This half pelvis joins a toy robot's left leg to its torso. Datum: the hip axis in the robot's middle plane, where the right half meets it.

- Right half: piloted 4.4 mm spigot 20 forward, 11 up; 4.6 mm screw socket 16 back, 11.3 up; 3.2 mm locating hole 14 below. Two 2.3 x 8 mm tapping screws join the halves.
- Thigh: 12 mm journal, turning ±20°; its inner face runs 14.3 out, with a window behind the hip.
- Crank on the journal, 4.5 to 7 out: lobes reach 11.5, their edges 35° either side of straight down, and need a stop. An arm rod's eye passes 8.7 behind the axis; its shank leans, and comes within 7.8 of it.
- Rocker: 6.5 mm pin in the middle plane, 14.1 to 21.3 forward.
- Leg bar: 5.7 mm eye, 27 to 35.5 out, 15 back, 3 up; 20 N, 34 out.
- Torso floor: 15 to 17 up, round an opening from 20.4 forward to 17.4 back, 14.7 out.
- 100,000 a year.

Nearly everything here turns, so I place the bearings first and draw the shell round them. ABS, injection moulded, 1.8 mm walls, parted in the middle plane.

The journal runs in a 12.3 mm bore, 6.7 mm long. The bearing's tube is cut flat behind, to pass the arm rod. Under it a block spans 15° to each side, so the crank's lobes meet it after 20°. Left solid, this block and the boss of the bottom peg would run together into a lump about 6 mm thick, over three times the wall, which would sink and hold up every shot. So both are cored out from the flank, where the thigh hides it, to walls of about 1.5 mm. The thickest spots left, where they run into the bearing and the underside, are about 2.8 mm.

The leg bar's pin is moulded on. It is about 5.6 mm thick at its root, 26.7 mm out, and the bar pulls 7.3 mm further on: 20 N x 7.3 mm / 17 mm³ = 9 MPa. The boss below it widens to nearly 9 mm at the flank. It is cored from inside. A solid pin, over three times the wall, would sink and hold up the shot as well, so the core runs on into the pin, 2 mm thick, to 2 mm from its end. That leaves a wall of about 1.7 mm, and still 17 mm³ at the root.

Two ribs hold half of the rocker's pin in a 6.8 mm bore. The neck passes the torso's floor, and a lip above it keeps the pelvis from dropping out. One screw enters from this side and one from the other; a 3 mm peg lines up the bottom.

The part in FreeCAD (millimetres):

```python
"""Left pelvis.

u (X) points back, v (Y) up and w (Z) outward, along the mould's pull. The hip axis lies at v = 158, the seam with the right half at w = 0.
"""

import math

import FreeCAD as App
import Part
from FreeCAD import Vector

LEFT, RIGHT = 1, -1
WALL = 1.8
DRAFT, LEAST_DRAFT = 1.0, 0.6
SHUT_OFF = 3.0  # lean of a window's edges, along which core and cavity shut on each other
PLAY = 0.3  # on the diameter of a running fit
PEG_D = 3.0
PILOT_D, CLEAR_D, WELL_D = 1.8, 2.6, 5.0
BOSS_D, WELL_BOSS_D = 4.6, 7.4
SPIGOT, SEAT = 1.0, 2.6  # a boss enters its mate by SPIGOT; the screw's head lies SEAT from the seam
HIP_Z = 158
BAR_OFFSET = (15, 3)  # from hip and knee to the pins of the leg bar


def pairwise(items):
    return zip(items, items[1:])


def bisect(values, x):
    """How many of the rising values lie at or below x."""
    return sum(value <= x for value in values)


def tan(degrees):
    return math.tan(math.radians(degrees))


def polar(radius, degrees, centre=(0, 0)):
    return centre[0] + radius * math.cos(math.radians(degrees)), centre[1] + radius * math.sin(math.radians(degrees))


def shifted(point, by):
    return tuple(a + b for a, b in zip(point, by))


def rectangle(u0, v0, u1, v1):
    return [(u0, v0), (u1, v0), (u1, v1), (u0, v1)]


def inset(points, by):
    """The outline with every side moved inward."""
    turn = math.copysign(1, sum(a[0] * b[1] - a[1] * b[0] for a, b in pairwise([*points, points[0]])))
    ways = [Vector(b[0] - a[0], b[1] - a[1], 0).normalize() for a, b in pairwise([points[-1], *points, points[0]])]
    moves = [(a + b) * (turn * by / (1 + a.dot(b))) for a, b in pairwise(ways)]
    return [(u - move.y, v + move.x) for (u, v), move in zip(points, moves)]


def flat(points):
    return Part.Face(Part.makePolygon([Vector(*p) for p in [*points, points[0]]]))


def block(points, w0, w1, draft=0.0):
    """An outline at w0, drawn out to w1 and widening on the way by its draft."""
    a = [(u, v, w0) for u, v in points]
    b = [(u, v, w1) for u, v in inset(points, -abs(w1 - w0) * tan(draft))]
    sides = [flat([a[k - 1], a[k], b[k], b[k - 1]]) for k in range(len(points))]
    return Part.Solid(Part.Shell([flat(a), *sides, flat(b)]))


def post(at, d, w0, w1, draft=LEAST_DRAFT, turn=0):
    """A round post, d across at w0 and widening toward w1 by its draft; turn sets its seam line."""
    length, base, way = abs(w1 - w0), Vector(*at, w0), Vector(0, 0, w1 - w0)
    if not draft:
        return Part.makeCylinder(d / 2, length, base, way)
    cone = Part.makeCone(d / 2, d / 2 + length * tan(draft), length, base, way)
    return cone.rotated(base, Vector(0, 0, 1), turn) if turn else cone


def rod(start, end, d):
    way = Vector(*end) - Vector(*start)
    return Part.makeCylinder(d / 2, way.Length, Vector(*start), way)


def turned(profile, at=(0, 0)):
    """A profile of (radius, w) turned about the pull."""
    return flat([(at[0] + r, at[1], w) for r, w in profile]).revolve(Vector(*at, 0), Vector(0, 0, 1), 360)


def across_u(points, u0, u1):
    """An outline of (w, v), drawn out across the pull."""
    return flat([(u0, v, w) for w, v in points]).extrude(Vector(u1 - u0, 0, 0))


def eased(rows, count):
    """Rows at even steps, on curves that pass through the given ones and never overshoot them."""
    steps = [math.hypot(b[0] - a[0], max(abs(q - p) for p, q in zip(a[1:], b[1:]))) for a, b in pairwise(rows)]
    rates = [[(q - p) / step for p, q in zip(a, b)] for (a, b), step in zip(pairwise(rows), steps)]
    slopes = [rates[0], *([2 * p * q / (p + q) if p * q > 0 else 0 for p, q in zip(a, b)] for a, b in pairwise(rates)), rates[-1]]
    run, out = [0], []
    for step in steps:
        run.append(run[-1] + step)
    for i in range(count):
        s = run[-1] * i / (count - 1)
        k = min(bisect(run, s), len(steps)) - 1
        t, h = (s - run[k]) / steps[k], steps[k]
        out.append([(1 + 2 * t) * (1 - t) ** 2 * a + t * (1 - t) ** 2 * h * p + t * t * (3 - 2 * t) * b + t * t * (t - 1) * h * q
                    for a, b, p, q in zip(rows[k], rows[k + 1], slopes[k], slopes[k + 1])])
    return out


def grown(rows, grow, count):
    """Even rows (v, u0, u1, height) of the surface that lies grow outside the given one."""
    fine = eased(rows, 300)
    along, low, high = [r[0] for r in fine], rows[0][0], rows[-1][0]

    def row_at(v):
        k = min(max(bisect(along, v), 1), len(fine) - 1)
        t = (v - along[k - 1]) / (along[k] - along[k - 1])
        return [a + t * (b - a) for a, b in zip(fine[k - 1], fine[k])]

    out, pick = [], max if grow > 0 else min
    for v, *_ in eased(rows, count):
        v += grow * (2 * (v - low) / (high - low) - 1)
        near = [(row_at(v + grow * s), grow * c) for c, s in (polar(1, a) for a in range(-90, 91, 3)) if low - 1e-6 <= v + grow * s <= high + 1e-6]
        out.append((v, -pick(by - r[1] for r, by in near), pick(r[2] + by for r, by in near), pick(r[3] + by for r, by in near)))
    return out


def section(row, look, past, tilt):
    """Half the outline at one row, from seam to seam; it leans in for draft and starts a little past the seam."""
    v, u0, u1, high = row
    crown = u0 + (u1 - u0) * look[2]

    def point(end, s, t):
        w = t * (high + past) - past
        return Vector(crown + (end - crown) * s - math.copysign(w * tan(DRAFT) * s, end - crown), v + w * tilt, w)

    quarters = [[point(end, s, t) for s, t in ((1, 0), (0.995, p / 2), (0.95, p), (0.5 + q / 2, 0.5 + p / 2), (q, 0.93))] for end, (p, q) in zip((u0, u1), look)]
    spots = [*quarters[0], point(u0, 0, 1.07), *quarters[1][::-1]]
    edges = []
    for k in range(0, 10, 2):
        curve = Part.BezierCurve()
        curve.setPoles(spots[k:k + 3])
        edges.append(curve.toShape())
    return Part.Wire([*edges, Part.LineSegment(spots[-1], spots[0]).toShape()])


def form(shape, grow=0.0):
    """One half of a sculpted body, grown or shrunk all round.

    shape: (look, rows). A row is (v, u0, u1, height).
    A look is (quarter at u0, quarter at u1, place of the crown); a quarter is the two corners of a facet.
    """
    look, rows = shape
    rows = grown(rows, grow, 4 * len(rows) + 4)
    low, high = rows[0][0], rows[-1][0]
    sections = [section(r, look, 1 - grow / 4, tan(DRAFT) * (low + high - 2 * r[0]) / (high - low)) for r in rows]
    return Part.makeLoft(sections, True, False, False, 8)


def beyond_seam():
    return Part.makeBox(300, 550, 30, Vector(-150, -150, -30))


def screw_bosses(places, d):
    return [post(at, d, -3, 45, turn=90) for at in places]


def spigots(places):
    return [post(at, BOSS_D - 0.2, -SPIGOT, 0.5, 0) for at in places]


def screw_seats(places):
    """Well, clearance hole and the socket for the other half's spigot."""
    profile = [(0, -1), (BOSS_D / 2, -1), (BOSS_D / 2, SPIGOT), (CLEAR_D / 2, SPIGOT), (CLEAR_D / 2, SEAT), (WELL_D / 2, SEAT), (WELL_D / 2 + 47 * tan(LEAST_DRAFT), SEAT + 47), (0, SEAT + 47)]
    return [turned(profile, at) for at in places]


def pilot(at, w0, w1):
    """A cored hole for a tapping screw, with a lead-in at w0."""
    way = math.copysign(1, w1 - w0)
    return turned([(0, w0 - way), (PILOT_D / 2 + 0.3, w0 - way), (PILOT_D / 2 + 0.3, w0), (PILOT_D / 2, w0 + 0.4 * way), (PILOT_D / 2 - abs(w1 - w0) * tan(LEAST_DRAFT), w1), (0, w1)], at)


def pilots(places):
    return [pilot(at, -SPIGOT, 9.5) for at in places]


def peg(at, root, tip, d=PEG_D, draft=0.0):
    """A peg with a lead-in at its tip."""
    way, end = math.copysign(0.4, tip - root), d / 2 - abs(tip - root) * tan(draft)
    return turned([(0, root), (d / 2, root), (end, tip - way), (end - 0.4, tip), (0, tip)], at)


def rib(u0, v0, u1, v1, w0, w1):
    return block(rectangle(u0, v0, u1, v1), w0, w1, LEAST_DRAFT)


HIP = (0, HIP_Z)
BAR_TOP = shifted(HIP, BAR_OFFSET)
HIP_PIN_D = 5.5
BAR_WEB = (32.5, 35.5)
BAR_TOP_X = 27
PELVIS_X = 14
HIP_BEARING_X = 7.3
HIP_D = 12
PELVIS = (((0.74, 0.8), (0.74, 0.8), 0.5), (
    (140, -6, 6, 10.5), (141.5, -11, 11, 12.5), (146, -18, 16, 13.6), (152, -22.5, 19, PELVIS_X),
    (162, -25, 20.5, PELVIS_X), (167.5, -26, 21, 15), (172.9, -26.5, 21, 18)))
BELT_Z, TORSO_WALL = 173, 2.0
PELVIS_NECK = (-20, 17, 14.5)  # front, rear and half width, where the belt's floor closes round it
PELVIS_LIP = (BELT_Z + TORSO_WALL + 0.6, BELT_Z + TORSO_WALL + 2.2)  # underside and top of the lip that lies on that floor
PELVIS_SCREWS, PELVIS_PEG = {RIGHT: [(16, 169.3)], LEFT: [(-20, 169)]}, (0, 144)  # a screw from each side, clear of thighs and arms
CRANK_T, CRANK_X = 2.5, HIP_BEARING_X - PLAY  # plate of the hip crank, and its outer face
BALL_ARM = 12
ROCKER_PIN_D = 6.5
ROCKER_RIBS, ROCKER_END = ((-17, -14.4), (-21.1, -19.3)), -21.3  # faces of the two ribs that carry its pin, and the pin's end
HIP_STOP = 15


def pelvis_neck(sink=0.0):
    u0, u1, half = PELVIS_NECK
    return block(rectangle(u0 + sink, 166, u1 - sink, BELT_Z + TORSO_WALL + 1.3 + 2 * sink), half - sink, -(1.2 + sink), DRAFT)


def pelvis_room(wall):
    return form(PELVIS, -wall).fuse(pelvis_neck(wall))


def over_pelvis():
    """What lies above the lip of the neck, whose top leans for the shut-off."""
    reach, top = PELVIS_NECK[2] + 2.5, PELVIS_LIP[1]
    return across_u([(reach, top), (0, top + reach * tan(SHUT_OFF)), (0, top + 5), (reach, top + 5)], -30, 30)


def rocker_seat():
    return rod((-BALL_ARM, HIP_Z, 0), (ROCKER_END - 0.4, HIP_Z, 0), ROCKER_PIN_D + PLAY)


def hip_bearing():
    return post(HIP, HIP_D + PLAY, HIP_BEARING_X - 0.1, 20)


u0, u1, half = PELVIS_NECK
lip, top = PELVIS_LIP
stop = block([polar(r, 270 + way * HIP_STOP, HIP) for r, way in ((7.9, 1), (13.5, 1), (13.5, -1), (7.9, -1))], CRANK_X - CRANK_T, 20, LEAST_DRAFT)
beside_rod = block(rectangle(7.4, -9, 12, 9), 21, 0, LEAST_DRAFT)
beside_rod = beside_rod.rotated(Vector(0, 0, 0), Vector(0, 0, 1), 18).translated(Vector(*HIP, 0))
# the stop and the peg's boss are cored from the flank, under the thigh
cores = [block([shifted(HIP, by) for by in ((0.8, -8.9), (1.4, -11.3), (-1.4, -11.3), (-0.8, -8.9))], CRANK_X - CRANK_T + WALL, 20, LEAST_DRAFT),
         post(PELVIS_PEG, 2.4, WALL, 20)]
inside = [*screw_bosses(PELVIS_SCREWS[LEFT], WELL_BOSS_D), *screw_bosses(PELVIS_SCREWS[RIGHT], BOSS_D), post(PELVIS_PEG, 5.6, -3, 20, turn=-90),
          post(HIP, HIP_D + 4.2, HIP_BEARING_X, 20).cut(beside_rod), stop,
          *(rib(a, HIP_Z - 6.8, b - 0.1, HIP_Z + high, -3, 20) for (a, b), high in zip(ROCKER_RIBS, (6.8, 9.5)))]

pelvis = form(PELVIS).fuse([
    pelvis_neck(), block(rectangle(u0 - 1.4, lip, u1 + 1.2, top + 1), half + 2, -1.1, LEAST_DRAFT),
    post(BAR_TOP, 7, BAR_TOP_X - PLAY, 9, 4), peg(BAR_TOP, BAR_TOP_X - 1, BAR_WEB[1] - 0.2, HIP_PIN_D + 0.1, LEAST_DRAFT)])
pelvis = pelvis.cut(pelvis_room(WALL).cut(inside))
pelvis = pelvis.cut([beyond_seam(), over_pelvis(), rocker_seat(), hip_bearing(), *cores, post(BAR_TOP, 2.4, BAR_TOP_X - 2, 5, 2),
                     post(BAR_TOP, 2, BAR_WEB[1] - 2.2, BAR_TOP_X - 3)])  # the last core runs on into the leg bar's pin
pelvis = pelvis.fuse(spigots(PELVIS_SCREWS[RIGHT]))
pelvis = pelvis.cut([*pilots(PELVIS_SCREWS[RIGHT]), *screw_seats(PELVIS_SCREWS[LEFT])])
pelvis = pelvis.fuse(peg(PELVIS_PEG, 0.5, -SPIGOT - 0.2))

result = pelvis.removeSplitter()
Part.show(result)
```
